This part carries the tilt clutch of a camera pod on a fixed, hollow trunnion and passes its torque on without play. The datum is the end of a 5.95 mm sleeve on the trunnion; distances run inward from it.

- Journal: 4.49 mm, 9.7 long, with a flat 2.1 from the axis over the last 3.4.
- A bush ends 0.6 outward of the datum.
- Gear: 9.03 bore, from 0.41 to 2.21. A friction pad, 11.8 x 9.3 x 0.3, lies on each face.
- The outer pad needs a fixed, hard face. The inner one has a loose 0.61 plate, its 9.04 hole with flats 8.24 apart.
- A spring of 22 N follows, then an M8 x 0.5 nut that needs a stop at 3.42 and ends at 6.02.
- Beyond 7.1, only a 9 mm slot is free.
- Torque: 55 mN m, 81 at worst.
- The trunnion goes in last; one side stays open to a key.
- 200 a year.

Play would show as a twitch in the picture, so the outer friction face is the hub's own flange, 11.8 mm across and 0.61 mm thick. It is turned from stainless 303, with bore, seat and thread in one chucking.

The gear turns on a round 8.99 mm seat. Flats 8.2 mm apart start only where the gear ends, so they key the loose plate without cutting into the gear's bearing. The seat ends in the shoulder that stops the nut, and a 7.2 mm relief lets the M8 thread run out there.

A recess, 6.2 mm across and 0.5 mm deep, lets the flange reach back over the sleeve while the hub stops on the sleeve's end. The flange stays 0.1 mm off the bush.

Past the thread a 7.3 mm neck fits the slot and has an M2 hole over the trunnion's flat. A set screw at 0.06 N m presses with about 150 N. Friction of 0.2 alone holds 150 x 0.2 x (2.1 + 2.25) = 130 mN m, above the worst 81.

The model, in build123d:

```python
"""Clutch hub. It carries the tilt clutch on the trunnion.

z runs inward from the flange's outer face, which lies 0.5 outward of the sleeve's end.
"""

import math
from build123d import *

M2 = 2
SLIP = 0.01
CLUTCH_R = 5.9
CLUTCH_L = 6.6
PLATE_T = 0.61
PAD_T = 0.3
GEAR_W = 1.8
SEAT_D = 9
SEAT_FLATS = 8.2
WAVE_H = 1.2
NUT_THREAD = 8
NUT_NOSE = 1.2
SHIM_T = 0.3
GEAR_AT = PLATE_T + PAD_T
PLATE_AT = GEAR_AT + GEAR_W + PAD_T
WAVE_AT = PLATE_AT + PLATE_T
SHIM_AT = WAVE_AT + WAVE_H
NUT_AT = SHIM_AT + SHIM_T
SEAT_L = NUT_AT - NUT_NOSE
NUT_RELIEF_D, NUT_RELIEF_W = NUT_THREAD - 0.8, 1
JOURNAL_D = 4.5
TILT_LAND_END = 9.8
SEAL_WALL = -10.5
TILT_HUB = SEAL_WALL + 0.2
HUB_NECK_D = 7.3
HUB_NECK_L = 3.6
HUB_MOUTH_D = 6.2
HUB_L, SET_SCREW_AT, HUB_MOUTH = CLUTCH_L + HUB_NECK_L, CLUTCH_L + HUB_NECK_L / 2, -TILT_LAND_END - TILT_HUB
HUB_OUT = [(CLUTCH_R, 0, 0.1), (CLUTCH_R, PLATE_T, 0.1), ((SEAT_D - SLIP) / 2, PLATE_T), ((SEAT_D - SLIP) / 2, SEAT_L, 0.1), (NUT_THREAD / 2, SEAT_L), (NUT_THREAD / 2, CLUTCH_L),
           (HUB_NECK_D / 2, CLUTCH_L + 0.35), (HUB_NECK_D / 2, HUB_L, 0.2)]
HUB_IN = [(HUB_MOUTH_D / 2, 0), (HUB_MOUTH_D / 2, HUB_MOUTH), (JOURNAL_D / 2, HUB_MOUTH, 0.15), (JOURNAL_D / 2, HUB_L, 0.1)]
HUB_RELIEF = (NUT_RELIEF_D, SEAT_L, NUT_RELIEF_W)
UP = (Align.CENTER, Align.CENTER, Align.MIN)
DOWN = (Align.CENTER, Align.CENTER, Align.MAX)


def chamfered(points):
    """The corners of a closed outline, with those that name a chamfer cut off."""
    corners = []
    for before, corner, after in zip([points[-1], *points], points, [*points[1:], points[0]]):
        if len(corner) == 2 or not corner[2]:
            corners.append(corner[:2])
            continue
        for other in (before, after):
            share = corner[2] / math.dist(corner[:2], other[:2])
            corners.append(tuple(a + (b - a) * share for a, b in zip(corner[:2], other[:2])))
    return corners


def half_section(outer, inner):
    with BuildSketch(Plane.XZ) as section:
        Polygon(*chamfered([*outer, *inner[::-1]]), align=None)
    return section.sketch


def groove_section(grooves, inside=False):
    """Grooves (diameter, start, width) in a shaft, or in a bore."""
    with BuildSketch(Plane.XZ) as section:
        for d, start, width in grooves:
            with Locations((d / 2, start)):
                Rectangle(1.5, width, align=(Align.MAX if inside else Align.MIN, Align.MIN))
    return section.sketch


def blind_holes(places, d, depth):
    with Locations(*places):
        Cylinder(d / 2, depth, align=DOWN, mode=Mode.SUBTRACT)


def seat_flats(z_from, z_to):
    with Locations(*[(0, side * (SEAT_FLATS / 2 + 1), z_from) for side in (-1, 1)]):
        Box(SEAT_D, 2, z_to - z_from, align=UP, mode=Mode.SUBTRACT)


with BuildPart() as hub:
    revolve(half_section(HUB_OUT, HUB_IN), Axis.Z)
    revolve(groove_section([HUB_RELIEF]), Axis.Z, mode=Mode.SUBTRACT)
    seat_flats(PLATE_AT - PAD_T, SEAT_L)
    blind_holes([Pos(-HUB_NECK_D / 2, 0, SET_SCREW_AT) * Rot(0, -90, 0)], M2, HUB_NECK_D / 2)

result = hub.part
```
